- Holds a turning concave grating and two slits in place, in the dark, to select a wavelength.
- Datum: grating axis on the instrument's floor; x right, y rear, z up, in mm.
- Slits: 100 from the axis at z = 34, one toward -y, one 30° to its left. Each flange is 22 wide, with M3 screws 15 apart.
- Grating: 25 square, centred at z = 34. Its holder starts at z = 14.5 and sweeps a radius of 17.2 behind the axis.
- Bearings: two, 16 x 5, with a 0.5 shim between them.
- Actuator: on the left at x = -67, y = -35.5, z = 17.5; 15 mm pilot, M2 screws 16 apart. Return spring: M3 anchor at (-52, -20).
- Lamp bracket: M4 at x = ±10, y = -100, z = 10.5.
- Floor: M4 screws at (8, -78), (-48, -62), (-48, 8).
- Room: circuit board at x = 34, rear wall at y = 33, fan at z = 50.5. A 1.5 mm lid closes the top.
- 600 a year.

If a slit moves against the grating, the wavelength shifts. So both slit faces, the bearing seat and the actuator's face are cut into one block of 6061, which can't loosen as bolted plates might. It is anodised black inside and out.

Each slit has its own wall, square to its beam. That wall is 27 mm thick, with a 14 mm wide light trap inside and a 6 mm hole through it. From the slit's middle, light can spread 100 x 3 / 27 = 11 mm off the axis at the grating, short of the side wall. Steeper light ends in the trap. But at the longest wavelengths the grating stands turned 54° from the entrance beam and covers only 12.5 x cos 54° = 7.3 mm to each side. The light outside that strikes the holder and the rear wall, and some may scatter into the exit slit. This stray light must be measured on the first box. If it is too strong, a black mask with a 3 mm wide slot, glued over the inner end of the entrance hole, keeps the light within 100 x 1.5 / 27 = 5.6 mm, but dims the beam.

The other walls are 8 mm thick. Those to the right of the grating and behind it stand 18 mm from its axis, which clears the holder's sweep. A boss 14 mm high takes the 10.5 mm bearing stack and leaves a 3.5 mm ledge below it. Around it the floor drops to 6 mm, which gives the return spring room.

At 48 mm high the box clears the grating's top by 1.5 mm, and its lid passes 1 mm under the fan.

CAD program (FreeCAD, mm):

```python
"""Monochromator box."""

from math import cos, radians, sin, tan
import FreeCAD as App
import Part
from FreeCAD import Vector

X, Y, Z = Vector(1, 0, 0), Vector(0, 1, 0), Vector(0, 0, 1)
M2_FREE = 2.4
M3_DEPTH = 8
M4_DEPTH = 10
NEMA8_HOLE = 15.5


def grid(xs, ys, zs):
    return [Vector(x, y, z) for x in xs for y in ys for z in zs]


def pair(middle, span):
    return middle - span / 2, middle + span / 2


FOCAL = 100
DEVIATION = 30
BEAM_Z = 34
BOX_X, BOX_REAR, BOX_H, BOX_WALL, BOX_FLOOR, BOSS_Z = (-67, 26), 26, 48, 8, 6, 14
BAFFLE, TRAP = 27, (32, 14)  # the thickness of each slit's wall, and the length and width of the light trap in it
EXIT_WAY = Vector(-sin(radians(DEVIATION)), -cos(radians(DEVIATION)), 0)
SLITS = [(way * FOCAL + Z * BEAM_Z, Z.cross(way), way) for way in (-Y, EXIT_WAY)]
SLIT_SPAN = 15
BEAM_HOLE = 6
LID_SCREWS = [Vector(x, y, BOX_H) for x, y in ((21, -95), (21, 21), (-62, 21), (-62.5, -73), (-26, -96.3))]
BOX_SCREWS = [Vector(x, y, 0) for x, y in ((8, -78), (-48, -62), (-48, 8))]
PUSHER = Vector(BOX_X[0], -35.5, 17.5)
ANCHOR = Vector(-52, -20, BOX_FLOOR)
BEARING_W = 5
SHIM = 0.5
BEARING_SEAT = 16.02
SPINDLE_HOLE = 13
BEARINGS_H = 2 * BEARING_W + SHIM
BLOCK_FRONT = -127
SOURCE_SCREWS = grid(pair(0, 20), [-127], [10.5])


def prism(corners, radii, z, height):
    """An upright prism on a polygon with rounded corners."""
    arcs = []
    for i, (corner, r) in enumerate(zip(corners, radii)):
        back = (corners[i - 1] - corner).normalize()
        ahead = (corners[(i + 1) % len(corners)] - corner).normalize()
        half = back.getAngle(ahead) / 2
        inward = (back + ahead).normalize()
        setback = r / tan(half)
        middle = corner + inward * (r / sin(half) - r)
        arcs.append([p + Z * z for p in (corner + back * setback, middle, corner + ahead * setback)])
    edges = []
    for i, arc in enumerate(arcs):
        edges.append(Part.LineSegment(arcs[i - 1][2], arc[0]).toShape())
        edges.append(Part.Arc(*arc).toShape())
    return Part.Face(Part.Wire(edges)).extrude(Z * height)


def holes(points, way, d, depth):
    return [Part.makeCylinder(d / 2, depth, p, way) for p in points]


def level(points, z):
    return [Vector(p.x, p.y, z) for p in points]


def square(middle, u, v, span=16):
    """The four screws of a NEMA 8 face."""
    return [middle + u * a + v * b for a in pair(0, span) for b in pair(0, span)]


def box_plan(inset=0):
    """The box from above: each slit has a wall square to its beam."""
    f, left, right, rear = FOCAL - (BAFFLE if inset else 0), BOX_X[0] + inset, BOX_X[1] - inset, BOX_REAR - inset
    return [
        Vector(right, -f, 0),
        Vector(right, rear, 0),
        Vector(left, rear, 0),
        Vector(left, (f - left * EXIT_WAY.x) / EXIT_WAY.y, 0),
        Vector(-f * tan(radians(DEVIATION / 2)), -f, 0),
    ]


def slot(middle, u, v, length, width):
    """A flat slot, long along u."""
    a, r = u * ((length - width) / 2), width / 2
    p1, p2, p3, p4 = middle - a + v * r, middle + a + v * r, middle + a - v * r, middle - a - v * r
    return Part.Face(Part.Wire([
        Part.LineSegment(p1, p2).toShape(),
        Part.Arc(p2, middle + a + u * r, p3).toShape(),
        Part.LineSegment(p3, p4).toShape(),
        Part.Arc(p4, middle - a - u * r, p1).toShape(),
    ]))


box = prism(box_plan(), [3] * 5, 0, BOX_H)

inner = box_plan(BOX_WALL)
cuts = [prism(inner, [7] * 5, BOSS_Z, BOX_H)]

# the well leaves the boss of the bearings standing in the rear right corner
right, rear = inner[1].x, inner[1].y
well = [inner[0], Vector(right, -13, 0), Vector(-13, -13, 0), Vector(-13, rear, 0)] + inner[2:]
cuts.append(prism(well, [7, 7, 8, 7, 7, 7, 7], BOX_FLOOR, BOX_H))

cuts += holes([Vector(0, 0, BOSS_Z)], -Z, BEARING_SEAT, BEARINGS_H)
cuts += holes([Vector(0, 0, 0)], Z, SPINDLE_HOLE, BOSS_Z)
cuts += holes(LID_SCREWS, -Z, 3, M3_DEPTH)
cuts += holes(BOX_SCREWS, Z, 4, BOX_FLOOR + 2)
cuts += holes(level([ANCHOR], 0), Z, 3, BOX_FLOOR)
for origin, across, way in SLITS:
    middle = origin - way * (BOX_WALL + TRAP[1] / 2)
    cuts.append(slot(Vector(middle.x, middle.y, BOSS_Z), across, way, *TRAP).extrude(Z * BOX_H))
    cuts += holes([origin], -way, BEAM_HOLE, BAFFLE + 1)
    cuts += holes([origin + across * x for x in pair(0, SLIT_SPAN)], -way, 3, BOX_WALL + 1)
cuts += holes([p + Y * (-FOCAL - BLOCK_FRONT) for p in SOURCE_SCREWS], Y, 4, M4_DEPTH)
cuts += holes([PUSHER], X, NEMA8_HOLE, BOX_WALL)
cuts += holes(square(PUSHER, Y, Z), X, M2_FREE, BOX_WALL)

for tool in cuts:
    box = box.cut(tool)

result = box.removeSplitter()
Part.show(result)
```
